- Seals the rear top cover of a sewing machine's cast frame against splashing mineral oil, at 10 to 35 °C.
- Datum: x from the cover's rear edge, y from the main shaft's axis, in mm.
- Cover outline: x 0 to 52.5 with y −75.7 to 37, then x 52.5 to 155.7 with y ±29.
- Eight M3 screws: x 7 and 45 at y −71.5 and 32.5; x 70 and 147 at y ±24.5.
- Frame cavities below: x 7 to 45 with y −67 to 28, and out to y 31 between x 13 and 32; and y ±20 from x 62 to a cross bridge that begins at x 130.
- Oil must pass at (29, −30), (75, 0) and (105, 0), and a window at (28, 7) must stay clear.
- Tightened, the cover must sit 0.5 mm above the frame, level with its neighbour.
- 400 a year.

Mineral oil rules out natural rubber, so this is nitrile (NBR) sheet. At 0.6 mm it is squeezed by a sixth to reach the 0.5 mm gap. A laser cuts it, since 400 a year don't need a punching die.

The outline and the 3.4 mm screw holes follow the cover. My choice is where to open it. One opening runs over x 7 to 45 and y −65 to 26, the other over x 64 to 130 and y ±18, both with 6 mm corners. All four oil and window positions fall inside them.

The openings end 2 mm inside the cavities at both ends of the first and along both sides of the second, so a slightly shifted gasket still covers the rim there. Where the first cavity reaches out to y 31, the overhang is 5 mm and 6 mm of rim is left to seal on. Between the screw holes and the openings at least 4.8 mm of rubber remains. A 19 mm web joins the two rings, and the sheet stays whole from the bridge onward, which keeps the thin part in shape while it is laid on.

The part in FreeCAD (millimetres):

```python
"""Rear gasket. Its x is the brief's less 310, so the cover's rear edge lies at x = -310; y is the brief's."""

import FreeCAD as App
import Part
from FreeCAD import Vector

RUBBER = 0.6
BEAM_V = 29
CHAMBER_U = (-311, -257)
CHAMBER_V = (-76, 37)
CHAMBER_ROOM_U, CHAMBER_ROOM_V = (-303, -265), (-67, 28)
BRIDGE_U = (-180, -101)
LID_V = 24.5
MIDDLE_U = (-154, -102)
REAR_LID_SCREWS = [(u, v) for u in (-303, -265) for v in (-71.5, 32.5)] + [(u, v) for u in (-240, -163) for v in (-LID_V, LID_V)]


def rect(x0, x1, y0, y1, r):
    """A block as thick as the gasket, with rounded upright edges."""
    block = Part.makeBox(x1 - x0, y1 - y0, RUBBER, Vector(x0, y0, 0))
    upright = [e for e in block.Edges if abs(e.Vertexes[0].Z - e.Vertexes[1].Z) > RUBBER / 2]
    return block.makeFillet(r, upright)


def outline(*corners):
    """The plate within corners (x, y) or (x, y, radius), given anticlockwise."""
    points = [Vector(c[0], c[1], 0) for c in corners]
    body = Part.Face(Part.makePolygon(points + points[:1])).extrude(Vector(0, 0, RUBBER))
    for c in corners:
        if len(c) == 3:
            middle = Vector(c[0], c[1], RUBBER / 2)
            edge = min(body.Edges, key=lambda e: e.CenterOfMass.distanceToPoint(middle))
            body = body.makeFillet(c[2], [edge])
    return body


def rear_lid_outline():
    u0, u1, v0, v1 = CHAMBER_U[0] + 1, CHAMBER_U[1] - 0.5, CHAMBER_V[0] + 0.3, CHAMBER_V[1]
    return outline((u0, v0, 6), (u1, v0, 6), (u1, -BEAM_V, 6), (MIDDLE_U[0] - 0.3, -BEAM_V), (MIDDLE_U[0] - 0.3, BEAM_V), (u1, BEAM_V, 3.3), (u1, v1, 4.5), (u0, v1, 6))


openings = [rect(*CHAMBER_ROOM_U, CHAMBER_ROOM_V[0] + 2, CHAMBER_ROOM_V[1] - 2, 6), rect(-246, BRIDGE_U[0], -18, 18, 6)]
screw_holes = [Part.makeCylinder(3.4 / 2, RUBBER, Vector(u, v, 0)) for u, v in REAR_LID_SCREWS]

result = rear_lid_outline()
for opening in screw_holes + openings:
    result = result.cut(opening)

Part.show(result)
```
